- Needed: 80 a year, in pairs 900 mm apart, to hang two light rails under a plate on an outdoor cleaning robot. A cable chain runs on the rails.
- Datum: underside of the plate, on the middle of a bridge 14 mm wide. x runs along the rails, y across them, z up.
- The bridge is tapped M5 at y = ±28. Screw heads are 9.5 mm across.
- Rails: 12 × 12 × 1.5 aluminium angles. Their upright outer faces are at y = ±22, their undersides at z = −151.5. This part carries them.
- The chain is 32 mm wide. Its upper run reaches z = −55 and must pass through.
- A moving arm passes 6 mm below the rails, and beside them at y = 61. The rotary union that it carries passes only 1.5 mm below them, out to y = ±19.5.
- Load for each hanger: 5 N down or sideways, and 5 N along the rails.
- Wet, with slopes up to 30°.

The chain has to pass through the part that carries its rails, so the hanger is an arch. It is cut by laser from 2 mm 5052 sheet and folded once. This alloy folds at a 2 mm radius and welds to the rails.

The window is 44 mm wide, so the legs' inner edges meet the rails' outer faces and are welded there. It leaves 6 mm on each side of the chain. Its top is at z = −20, 35 mm above the chain.

Each leg is 13 mm wide, which makes the arch 70 mm wide and keeps it 26 mm from the moving arm. The weak direction is along the rails: 5 N × 131.5 mm on two legs of 13 × 2 gives 38 MPa, far below the sheet's yield.

The flange has two 5.5 mm holes under the bridge's middle. The upright sheet stands 12 mm from them, so the screw heads clear the bend.

The model, in FreeCAD:

```python
"""Rail hanger. An arch over the cable chain. Its x runs along the rails, its y up from the plate's underside, and its z across the rails."""

import FreeCAD as App
import Part
from FreeCAD import Vector

TRACK_H = 12
CUP_H = 46
EJECTOR_H = 20
LIFT, REACH = 45, 15  # a standing cup can rise over a frame of 40, or reach down to a module that lies low
STROKE = LIFT + REACH
CYLINDER_L = 45 + STROKE
ROD_OUT = 7
YOKE_T = 10
LIFT_H = YOKE_T + LIFT + ROD_OUT + CYLINDER_L  # from the yoke's face to the cylinder's top, standing
CARRIAGE_Z = CUP_H + EJECTOR_H + LIFT_H
CARRIAGE_T = 10
ROLLER_NECK = 6
TRACK_Z = CARRIAGE_Z + CARRIAGE_T + ROLLER_NECK
PLATE_Z = TRACK_Z + TRACK_H
RAIL_BRIDGE = 14
DRAG_H = 15
DRAG_R = 40
DRAG_DOWN = 55
DRAG_Z = PLATE_Z - DRAG_DOWN - DRAG_H / 2 - DRAG_R  # middle of its bend
FEED_RAIL = {"type": "angle", "w": 12, "h": 12, "wall": 1.5}
FEED_SLOT = 20
FEED_RAIL_X, FEED_RAIL_Z = FEED_SLOT / 2 + FEED_RAIL["w"], DRAG_Z - DRAG_R - DRAG_H / 2 - FEED_RAIL["wall"]
RAIL_HANGER_T = 2
RAIL_HANGER_LEG = 13
RAIL_HANGER_TOP = 14
RAIL_HANGER_SCREWS = (-28, 28)
X, Y, Z = Vector(1, 0, 0), Vector(0, 1, 0), Vector(0, 0, 1)


def fold_section(points, t, r):
    """The section of a folded sheet. The points follow its outer face, and every bend turns left."""
    outer = [Vector(*p) for p in points]
    normals = [Z.cross(b - a).normalize() for a, b in zip(outer, outer[1:])]
    sides = []
    for depth in (0, t):
        side = []
        start = outer[0] + normals[0] * depth
        for p, m, n in zip(outer[1:], normals, normals[1:]):
            centre = p + (m + n) * ((r + t) / (1 + m.dot(n)))
            radius = r + t - depth
            a, middle, b = [centre - v * radius for v in (m, (m + n).normalize(), n)]
            side += [Part.makeLine(start, a), Part.Arc(a, middle, b).toShape()]
            start = b
        side.append(Part.makeLine(start, outer[-1] + normals[-1] * depth))
        sides.append(side)
    first_end = Part.makeLine(outer[0] + normals[0] * t, outer[0])
    last_end = Part.makeLine(outer[-1], outer[-1] + normals[-1] * t)
    return Part.Face(Part.Wire(sides[0] + [last_end] + sides[1][::-1] + [first_end]))


RAIL_HANGER_FOLD = [(RAIL_HANGER_TOP, FEED_RAIL_Z - PLATE_Z), (RAIL_HANGER_TOP, 0), (-RAIL_BRIDGE / 2, 0)]

half_width = FEED_RAIL_X + RAIL_HANGER_LEG
section = fold_section(RAIL_HANGER_FOLD, RAIL_HANGER_T, RAIL_HANGER_T)
hanger = section.translated(Z * -half_width).extrude(Z * (2 * half_width))

# the opening between the legs
opening_h = 2 * (PLATE_Z - FEED_RAIL_Z - 20)
opening = Part.makeBox(
    RAIL_HANGER_TOP, opening_h, 2 * FEED_RAIL_X,
    Vector(0, FEED_RAIL_Z - PLATE_Z - opening_h / 2, -FEED_RAIL_X),
)
corners = [e for e in opening.Edges if abs(e.tangentAt(e.FirstParameter).dot(X)) > 0.9]
hanger = hanger.cut(opening.makeFillet(12, corners))

for x in RAIL_HANGER_SCREWS:
    hanger = hanger.cut(Part.makeCylinder(5.5 / 2, RAIL_HANGER_T, Vector(0, 0, x), Y * -1))

result = hanger
Part.show(result)
```
